Two M23 elbow connectors, power and signal, stand on top of a servo motor's rear shield and both face rearward. Design the piece that carries them and closes the opening below; they are wired and screwed to it on the bench. The shield has a flat seat, 73.6 mm across by 51.6 mm along, with a 46 × 38 mm opening at its middle and M3 threads on a 60 × 37 mm rectangle. The outer 9.5 mm at each side is bare metal, and between them a 1.5 mm sponge gasket lies in a recess 1 mm deep. Each connector has a 25 mm square flange with an O-ring, four M2.5 screws on a 19.8 mm square, a 17 mm bore for its leads, a column 22 mm wide and a ring nut of 25.5 mm. The connectors must be earthed through this piece and sealed to IP64. We build 10,000 motors a year.

The plate has to hold eight M2.5 threads, press a gasket evenly and conduct to earth. I stamp it from 3 mm DC01 steel, in which each M2.5 × 6 screw holds by about five turns. Some of these holes open into the motor outside the O-rings, so all eight screws get thread locker, which seals them. Zinc left unpainted under the connectors and on the shield's bare ledges makes the earth path.

At 73 × 51 mm it has 0.3 mm of play all round in its seat. The two 25 mm flanges stand 28 mm apart between centres across the motor. Side by side, the ring nuts would be 2.5 mm apart, so I also stagger the connectors by 21 mm along it. The forward nut then lies beside the other's column, 4.2 mm away.

Both 16 mm lead holes still fall inside the 46 × 38 mm opening. The four M3 screws are countersunk, and their heads end 0.1 mm short of the connector flanges. The threads and countersinks are cut after stamping.

CAD program (build123d, mm):

```python
"""Connector plate."""

from build123d import *

CLEARANCE = {2.5: 2.7, 3: 3.4, 4: 4.5, 5: 5.5, 6: 6.6}
PAD_W = 73
PAD_L = 51
PAD_R = 3
PAD_T = 3
PAD_SCREWS = (60, 37)
PAD_SINK = 6.8
LEAD_HOLE = 16
POWER_AT, SIGNAL_AT = (14, -10.5), (-14, 10.5)  # across and along, from the plate's middle
BASE_HOLES = 19.8


def square(across, along=None):
    return [(i * across / 2, j * (along or across) / 2) for i, j in ((1, 1), (-1, 1), (-1, -1), (1, -1))]


def base_holes(at):
    """The four screws of a connector, in the plate's flat (its y runs forward)."""
    return [(at[0] + x, -at[1] + y) for x, y in square(BASE_HOLES)]


with BuildPart() as plate:
    with BuildSketch():
        RectangleRounded(PAD_W, PAD_L, PAD_R)
        with Locations(*[(x, -z) for x, z in (POWER_AT, SIGNAL_AT)]):
            Circle(LEAD_HOLE / 2, mode=Mode.SUBTRACT)
        with Locations(*base_holes(POWER_AT), *base_holes(SIGNAL_AT)):
            Circle(2.5 / 2, mode=Mode.SUBTRACT)
    extrude(amount=PAD_T)
    with Locations(*[(x, y, PAD_T) for x, y in square(*PAD_SCREWS)]):
        CounterSinkHole(CLEARANCE[3] / 2, PAD_SINK / 2, PAD_T, 90)

result = plate.part
```
